- Clamps a spur pinion endwise on a servo motor's shaft; apart from a small set screw, nothing else keeps that pinion in mesh.
- Shaft: 28 mm, with an M10 thread in its end.
- Pinion: pushed against a shoulder on the shaft. Its 28 mm bore runs 1 mm past the shaft's end, then opens to a 36 mm counterbore, 33 mm deep.
- The clamping screw is an M10 × 25 socket screw of class 12.9 with a 16 mm head, which must end up inside the counterbore. It goes in with thread locker.
- The clamp force must go into the pinion, never into the shaft's end.
- The teeth are straight, so in service there is only vibration and shock along the axis. The shaft reverses often.
- Grease all round.
- Number needed: 200 a year.

The piece bridges the 28 mm bore and presses on the step round it. A flat disc does that: S235, laser cut and tumbled, with no coating because it lives in grease.

**Diameter, 35 mm.** It drops into the 36 mm counterbore with 0.5 mm to spare on each side and bears on a ring 3.5 mm wide.

**Thickness, 6 mm.** Between the 16 mm screw head and the 28 mm bore, 6 mm of washer is unsupported on each side. With the thickness equal to that span it stays flat only if the screw is tightened to 20 N m and no more. That clamps with about 12 kN, ample for a pinion of about 1 kg. The disc bends for good at about 27 kN (2π × 12 mm from hole to rim × 235 MPa × 6² / 4, over the 6 mm span). The usual 80 N m for a class 12.9 screw would pull about 50 kN and press the disc down onto the shaft's end, so the 20 N m must stand in the assembly instructions. A thin standard washer would dish into the 1 mm gap and could end up clamping the shaft instead.

**Hole, 11 mm.** Normal clearance for M10. The screw passes 6 mm of washer and the 1 mm gap, so 18 mm of its 25 mm length enters the shaft. Washer and head together fill 16 mm of the 33 mm counterbore.

CAD program (FreeCAD, mm):

```python
"""End washer."""

import FreeCAD as App
import Part
from FreeCAD import Vector

t = 6
d = 35
hole = 11  # clearance for the M10 end screw

blank = Part.makeCylinder(d / 2, t)
piece = blank.cut(Part.makeCylinder(hole / 2, t + 2, Vector(0, 0, -1)))

result = piece
Part.show(result)
```
